On a panning camera head, a plastic tube on the pan axis carries cable strands up out of the base. We need a link from the column's frame that turns this tube, steadies its mouth and gives the strands a place to be tied.

Heights are from the tube's mouth. The tube is 17.8 mm across there with a 1.5 mm wall, and has a notch 3 mm wide and 3 mm deep on the side away from the frame. A fixed spindle round it ends at -3.5 and must not be touched. The frame's face stands 66.5 mm from the axis. Its M3 thread is at +4, 14.5 mm to one side, because a cable opening takes the middle 9 mm each way. The strands lie side by side, 9 mm wide and 1.8 mm thick, under a roof at +6 near the axis. Forces are a few newtons. The strands' jackets must not be cut. 2,000 a year.

The link has to slip between the spindle's end and the roof with the strands on top, so I make it from 1.2 mm steel sheet, laser-cut with one bend. Its underside lies at -2.7, which leaves 0.8 mm over the spindle. A poor bend can use that up: the ring's far edge is 79.5 mm from the frame's face, so a bend 1° out, which is common, can lower it 1.4 mm onto the spindle. Each arm is therefore checked once it is screwed down, and bent by hand until a 0.5 mm feeler passes between ring and spindle all round.

Round the tube is an 18.4 mm eye in a 26 mm ring, with about 0.3 mm of play. A tongue 2.7 mm wide reaches in to radius 7.7 and enters the notch. The tube's bore starts at radius 7.4, so the tongue drives the tube without touching the strands.

The arm is 10 mm wide, enough for the 9 mm band and a cable tie round both. It runs straight out, then steps aside to pass the frame's cable opening. There a tab 10 mm wide is bent up 11 mm for one M3 screw.

The blank is tumbled before zinc plating to take the laser's sharp edges off.

The model, in CadQuery:

```python
"""Cassette arm. Screwed to the column frame; the band of strands is tied to it.
Z is the pan axis. The tube, here called the rotor, has its mouth at z = 120; the frame lies toward -X."""

import cadquery as cq

PANEL_T, BEND_R = 1.2, 1.2
DECK_X = -66.5
CUP_WALL = 1.5
ROTOR_R = (9.8, 8.9)
ROTOR_PLAY = 0.3
ROTOR_KEY = 3
ARM_Z, ARM_W, ARM_EYE, ARM_KNEE, ARM_TAB, ARM_SCREW = 117.3, 10, 26, -45, (10, 11), (14.5, 124)  # under the roof, from the rotor's mouth to the column frame
CLEAR = {2.5: 2.9, 3: 3.4, 4: 4.5, 5: 5.5}


def outline(corners, z, height):
    """A plate through corners (x, y), or (x, y, radius) where the corner is rounded."""
    plate = cq.Workplane(origin=(0, 0, z)).polyline([c[:2] for c in corners]).close().extrude(height)
    for x, y, *radius in corners:
        if radius:
            plate = plate.edges(cq.selectors.NearestToPointSelector((x, y, z + height / 2))).fillet(radius[0])
    return plate


BEND_OUT = BEND_R + PANEL_T


def elbow(plane, t, r, a, b):
    """The section of a right-angle bend: its outer corner at the origin, legs a along +u and b along +v."""
    return (
        plane.moveTo(r + t, 0)
        .lineTo(a, 0)
        .lineTo(a, t)
        .lineTo(r + t, t)
        .tangentArcPoint((t, r + t), relative=False)
        .lineTo(t, b)
        .lineTo(0, b)
        .lineTo(0, r + t)
        .tangentArcPoint((r + t, 0), relative=False)
        .close()
    )


ARM_EDGE, ARM_TAB_Y = DECK_X + BEND_OUT, [ARM_SCREW[0] + way * ARM_TAB[0] / 2 for way in (-1, 1)]


def arm_plate():
    """As far as its tab's bend. The eye is the rotor's upper bearing, and its tongue drives it."""
    half, (near, far), eye = ARM_W / 2, ARM_TAB_Y, ROTOR_R[1] + ROTOR_PLAY
    plane = cq.Workplane(origin=(0, 0, ARM_Z))
    plate = outline([(0, -half), (ARM_KNEE, -half, 5), (ARM_KNEE - half - near, near, 3), (ARM_EDGE, near), (ARM_EDGE, far), (ARM_KNEE + half - far + 3, far, 5), (ARM_KNEE + 3, half, 3), (0, half)], ARM_Z, PANEL_T)
    return (
        plate.union(plane.circle(ARM_EYE / 2).extrude(PANEL_T))
        .cut(plane.circle(eye).extrude(PANEL_T))
        .union(plane.center(eye, 0).rect(2 * CUP_WALL, ROTOR_KEY - ROTOR_PLAY).extrude(PANEL_T))
    )


section = cq.Workplane("XZ", origin=(DECK_X, ARM_TAB_Y[1], ARM_Z))
tab = elbow(section, PANEL_T, BEND_R, BEND_OUT + 0.5, ARM_TAB[1]).extrude(ARM_TAB[0])
screw_hole = cq.Workplane("YZ", origin=(DECK_X, *ARM_SCREW)).circle(CLEAR[3] / 2).extrude(PANEL_T)

result = arm_plate().union(tab).cut(screw_hole)
```
